- First gear of a servo's reduction; it sits on the motor shaft and turns the first wheel at 1/5.67 of motor speed.
- Heights are from the motor's front face, in mm.
- Shaft: 1.5 diameter, knurled to 1.56 from 2.4 to 4.6.
- Mating wheel: 51 teeth, module 0.3, 20° pressure angle, profile shift −0.5, 15.6 outside, brass, axis 9.0 away, teeth from 3.0 to 4.0.
- Room: a bore of 4.7 diameter, between the motor's nose at 1.2 and a roof at 5.0.
- 18,600 rpm free; 14 mN m at stall, for seconds at a time.
- Greased, inside a sealed case.
- 50,000 a year.

A ratio of 5.67 against 51 teeth means 9 teeth. Unshifted, so few teeth would be undercut, and the root would leave only 0.23 mm over the 1.5 mm bore. A shift of +0.5 cancels the wheel's −0.5, keeps the 9 mm centres, and raises the root to 2.25 mm, which leaves 0.38 mm. The outside is turned to 3.5 mm, clear of the 4.7 bore.

Stall puts 0.014/0.00135 = 10 N on the teeth. Over the wheel's 1 mm face that is 10/(1 × 0.3) = 33 MPa before the form factor, about 100 at the root. Free-cutting brass carries it, needs no hardening, and is turned and hobbed from bar.

The mesh needs only 1 mm, but the pinion is 2.2 long, to cover the whole knurl. The knurl bites into the plain bore and carries the torque.

The model, in CadQuery:

```python
"""Motor pinion. z = 0 is its end toward the motor, 2.4 mm above the motor's front face."""

import math
import cadquery as cq

STAGES = [(0.3, 9, 51, 0.5, 3.5), (0.3, 12, 48, 0.55, 4.48), (0.3, 11, 49, 0.55, 4.17), (0.5, 11, 33, 0.5, 6.95)]
PRESSURE_ANGLE = 20
THINNING = {0.3: 0.025, 0.5: 0.012}         # mm off the thickness of each gear's teeth, by module, for backlash
MOTOR_PINION_H = 2.2
MOTOR_SHAFT_D = 1.5


def polar(radius, angle):
    return radius * math.cos(angle), radius * math.sin(angle)


def gear_outline(module, teeth, shift, outside_d):
    """Involute teeth, the first one on +X."""
    alpha = math.radians(PRESSURE_ANGLE)
    pitch_r, tip_r = module * teeth / 2, outside_d / 2
    base_r, root_r = pitch_r * math.cos(alpha), pitch_r + module * (shift - 1.25)
    thickness = module * (math.pi / 2 + 2 * shift * math.tan(alpha)) - THINNING[module]

    def half_angle(radius):
        roll = math.acos(min(base_r / radius, 1))
        return thickness / (2 * pitch_r) + math.tan(alpha) - alpha - math.tan(roll) + roll

    fillet_r, step = root_r + 0.25 * module, 2 * math.pi / teeth
    foot_r = max(base_r, fillet_r)
    middle_r = 0.55 * foot_r + 0.45 * tip_r

    outline = cq.Workplane("XY").moveTo(*polar(fillet_r, -half_angle(fillet_r)))
    for n in range(teeth):
        centre = n * step

        def flank(radius, side):
            return polar(radius, centre + side * half_angle(radius))

        if foot_r > fillet_r:
            outline = outline.lineTo(*flank(foot_r, -1))
        outline = (
            outline.threePointArc(flank(middle_r, -1), flank(tip_r, -1))
            .threePointArc(polar(tip_r, centre), flank(tip_r, 1))
            .threePointArc(flank(middle_r, 1), flank(foot_r, 1))
        )
        if foot_r > fillet_r:
            outline = outline.lineTo(*flank(fillet_r, 1))
        outline = outline.threePointArc(
            polar(root_r, centre + step / 2), polar(fillet_r, centre + step - half_angle(fillet_r))
        )
    return outline.close()


def pinion_outline(stage):
    module, teeth, _, shift, tip_d = STAGES[stage]
    return gear_outline(module, teeth, shift, tip_d)


result = (
    pinion_outline(0)
    .extrude(MOTOR_PINION_H)
    .cut(cq.Workplane("XY").circle(MOTOR_SHAFT_D / 2).extrude(MOTOR_PINION_H))
)
```
